The battery door closes the two-cell bay on the back of a walking toy robot, 100,000 a year, and may open only with a tool, while its screw must stay with it. Measured from the bay's lower end on its centre line, the bay is 29.6 mm wide and 54.5 mm high in a pack 32.3 mm wide; the cells end 0.4 mm below the pack's rear face, a ledge crosses that face at 54.8 mm, and under the ledge two slots, 3.2 mm wide and 1.8 mm deep, lie 13 mm to either side. An M2 insert sits 11.8 mm left and 6.2 mm below, its mouth 3 mm under the face, for a bought countersunk screw 8 mm long with a 3.8 mm head, 3 mm of thread and a 1.5 mm waist; a switch slot from the centre line to 6.5 mm right, 3.5 to 7.1 mm below the bay, must stay free.

The slots hold one end and the screw the other, so the door needs no snap that a child could work open. It is a 1.3 mm ABS plate, injection moulded and parted at its inner face, so the tabs need no slide.

Two tabs, 2.8 mm wide, reach 2 mm past the top edge into the slots. The door goes on a little over 2 mm low and slides up. Once it carries its screw, 3 mm of thread always stands out of its inner face, so its lower end must be held a little over 3 mm off the pack during the slide. That tilts it by about 3° and dips the tabs' tips by 0.1 mm, for which the slots have 0.2 mm to spare. Two lower blocks steady it sideways inside the bay. They start 2.6 mm above the bay's end, which leaves room for that slide.

A lug beside the switch carries the screw. Its hole is 1.7 mm: the 2 mm thread is driven through once, then the 1.5 mm waist turns freely and the thread can't fall back out. A 6 mm boss raises the seat to 2.2 mm, so that the countersunk head still leaves about 1 mm of straight hole under it. Three low bars give the thumb a grip.

CAD program (CadQuery, mm):

```python
"""Battery door, drawn where it sits on the robot: x to the robot's left from the centre line, y to the rear, z up.
The bay's lower end is at z = 91 and the pack's rear face at y = 28.6."""

import math
import cadquery as cq

SUNK_HEAD_D, SUNK_HEAD_RIM = 3.8, 0.2  # ISO 7046, M2
PACK_X = 16.3
PACK_Y = 28.6
BAY_Z = (91, 145.5)
DOOR_T, DOOR_Z, DOOR_TAB_X, DOOR_TAB_W, DOOR_TAB_T, DOOR_TAB_L = 1.3, 89.8, 13, 2.8, 1.6, 2
DOOR_SCREW, DOOR_SEAT_D, DOOR_SEAT_T, DOOR_HOLE_D = (11.8, 84.8), 6, 2.2, 1.7


def grown(outline, by):
    """An outline whose sides are moved outward."""
    turn = math.copysign(1, sum(p[0] * q[1] - p[1] * q[0] for p, q in zip(outline, outline[1:] + outline[:1])))
    normal = lambda p, q: (turn * (q[1] - p[1]) / math.dist(p, q), turn * (p[0] - q[0]) / math.dist(p, q))
    out = []
    for o, p, q in zip(outline[-1:] + outline[:-1], outline, outline[1:] + outline[:1]):
        m, n = normal(o, p), normal(p, q)
        k = by / (1 + m[0] * n[0] + m[1] * n[1])
        out.append((p[0] + k * (m[0] + n[0]), p[1] + k * (m[1] + n[1])))
    return out


def rounded(outline, radius):
    return cq.Sketch().polygon(outline + outline[:1]).vertices().fillet(radius)


def rear(y):
    """A workplane at y that faces the rear; its coordinates are (z, x)."""
    return cq.Workplane("ZX", origin=(0, y, 0))


DOOR_TAB_Y = PACK_Y - DOOR_TAB_T

x, top, lug = PACK_X - 0.3, BAY_Z[1] + 0.1, DOOR_SCREW[1] - 3.6
outline = [
    (DOOR_Z, -x),
    (DOOR_Z, DOOR_SCREW[0] - 4.2),
    (lug, DOOR_SCREW[0] - 3.6),
    (lug, x - 0.6),
    (DOOR_Z, x),
    (top, x),
    (top, -x),
]
inner = rounded(outline, 1.2)
outer = rounded(grown(outline, -DOOR_T * math.tan(math.radians(5))), 1.2)
door = rear(PACK_Y).placeSketch(inner, outer.moved(cq.Location(cq.Vector(0, 0, DOOR_T)))).loft(ruled=True)

for z0, z1 in ((top - 4, top + DOOR_TAB_L), (BAY_Z[0] + 2.6, BAY_Z[0] + 7)):
    tabs = (
        rear(DOOR_TAB_Y)
        .pushPoints([((z0 + z1) / 2, -DOOR_TAB_X), ((z0 + z1) / 2, DOOR_TAB_X)])
        .rect(z1 - z0, DOOR_TAB_W)
        .extrude(DOOR_TAB_T)
    )
    door = door.union(tabs)

# thumb grip
grip = rear(PACK_Y + 1).pushPoints([(z + 0.6, 0) for z in (96, 99, 102)]).rect(1.2, 12).extrude(DOOR_T - 0.5, taper=10)
door = door.union(grip)

seat_l = DOOR_SEAT_T - 1
seat = cq.Solid.makeCone(
    DOOR_SEAT_D / 2,
    DOOR_SEAT_D / 2 - seat_l * math.tan(math.radians(15)),
    seat_l,
    cq.Vector(DOOR_SCREW[0], PACK_Y + 1, DOOR_SCREW[1]),
    cq.Vector(0, 1, 0),
)
door = door.union(cq.Workplane(obj=seat))

result = (
    door.copyWorkplane(rear(PACK_Y + DOOR_SEAT_T))
    .pushPoints([(DOOR_SCREW[1], DOOR_SCREW[0])])
    .cskHole(DOOR_HOLE_D, SUNK_HEAD_D + 2 * SUNK_HEAD_RIM, 90)
)
```
